The door of the evaporator is a hollow box of two thin sheets, and the handle's screws pass right through it. Something has to stand between the sheets at each screw. There are two screws per door, so 400 pieces a year.

From the door's front face, the outer sheet ends at 1.2 mm and the inner one starts at 15.8 mm. Both have a 4.5 mm hole on the screw's axis. The M4 screw enters from behind and pulls the handle against the front. At 1 N m it pulls with about 1 / (0.2 x 0.004) = 1250 N. The door's side flange is 9.8 mm from the axis.

The piece must be fixed to the inner sheet before the door is welded shut, because nobody can reach it later. The door is painted after that.

Without a support, 1250 N from the screw would pull the two 1.2 mm sheets together and dent the door's front. A short tube round the screw takes this force instead.

It is sawn from mild steel tube, which can be tacked to the inner sheet and painted with the door. The length is 15.8 - 1.2 = 14.6 mm, so it just fills the space between the sheets.

The tube is 8 mm outside with a 1.5 mm wall. Its section is 30.6 mm², so the screw loads it with 1250 / 30.6 = 41 MPa. The 5 mm bore leaves 0.5 mm round the screw, and a tube tacked slightly off centre still lets it through. Outside, the tube overlaps the 4.5 mm holes by 1.75 mm all round, and it stays 5.8 mm clear of the door's flange.

The model, in FreeCAD:

```python
"""Handle spacer."""

import FreeCAD as App
import Part
from FreeCAD import Vector

T = 1.2
DOOR_T = 17

d = 8
wall_t = 1.5
length = DOOR_T - 2 * T

sleeve = Part.makeCylinder(d / 2, length)
bore = Part.makeCylinder(d / 2 - wall_t, length)

result = sleeve.cut(bore)
Part.show(result)
```
